- Supports the middle of a drill motor's gearbox inside a robot and stops it from twisting.
- Datum: the gearbox axis, which is level.
- The gearbox is 54 mm in diameter over a band 46 mm long.
- A worm-drive hose clamp, 12 mm wide, holds the gearbox down at the middle of that band.
- Below runs a 25 mm square tube parallel to the axis. Its top is 49.7 mm under the axis and its centreline 18.6 mm behind it.
- Two 4.2 mm tapping screws come up through the tube, 15 mm either side of the clamp's middle.
- Twist with the motor stalled: 9 N m.
- Indoors, with shocks and a warm motor.
- Two a year.

A round seat, an offset foot and a tunnel for the clamp make an awkward block to mill. Sintered PA12 gives all three with no tooling, and does not mark the gearbox.

The cradle is 44 mm wide and so fits the 46 mm band. Its 24 mm column stands under the axis, which is ahead of the tube, so the 40 mm foot reaches back to the screws. The foot is 13 mm high and drilled through at 3.2 mm for the tapping screws.

The clamp passes through a slot 14 wide and 2 high, under a bridge 7.7 mm thick at its thinnest, so it pulls the gearbox straight into the seat.

In the worse direction the foot tips on its rear edge, 9.5 mm from the screws: 9 N m / 9.5 mm = 950 N, or 475 N a screw. That grip in printed nylon is to be tested.

The model, in FreeCAD:

```python
"""Drill cradle. X points to the rear and Y up; the gearbox axis runs along Z through (-84.6, 134.7). The hose clamp passes through the slot under the seat"""

import FreeCAD as App
import Part
from FreeCAD import Vector
from math import cos, radians, sin

Y = Vector(0, 1, 0)
Z = Vector(0, 0, 1)
TUBE = 25
MID = TUBE / 2
KEEL_Z = 60
KEEL_TOP = KEEL_Z + TUBE
FRONT_BELLY_Y = -66
PULLEY = (-47, 121)
MODULE = 1.25
PINION_TEETH = 14
GEAR_TEETH = 50
CENTRES = MODULE * (PINION_TEETH + GEAR_TEETH) / 2
DRILL_ANGLE = 160
DRILL_R = 27
CLAMP_W = 12
CRADLE_W = 44
CRADLE_HALF = 12
CRADLE_SLOT = 100
CRADLE_SCREW = 15


def polar(centre, radius, angle):
    return centre[0] + radius * cos(radians(angle)), centre[1] + radius * sin(radians(angle))


DRILL = polar(PULLEY, CENTRES, DRILL_ANGLE)


y, rear = DRILL[0], FRONT_BELLY_Y + MID - 3
corners = [(y - CRADLE_HALF, KEEL_TOP), (rear, KEEL_TOP), (rear, CRADLE_SLOT - 2), (y + CRADLE_HALF, CRADLE_SLOT - 2),
           (y + CRADLE_HALF, DRILL[1]), (y - CRADLE_HALF, DRILL[1])]
points = [Vector(a, b, -CRADLE_W / 2) for a, b in corners]
p = Part.Face(Part.makePolygon(points + points[:1])).extrude(Z * CRADLE_W)

seat = Part.makeCylinder(DRILL_R, CRADLE_W, Vector(DRILL[0], DRILL[1], -CRADLE_W / 2), Z)
p = p.cut(seat)

slot_l, slot_w = 4 * CRADLE_HALF - 22, CLAMP_W + 2
slot = Part.makeBox(slot_l, 2, slot_w, Vector(y - slot_l / 2, CRADLE_SLOT - 2, -slot_w / 2))
p = p.cut(slot)

for k in (-1, 1):
    p = p.cut(Part.makeCylinder(3.2 / 2, 13, Vector(FRONT_BELLY_Y, KEEL_TOP, k * CRADLE_SCREW), Y))

result = p.removeSplitter()
Part.show(result)
```
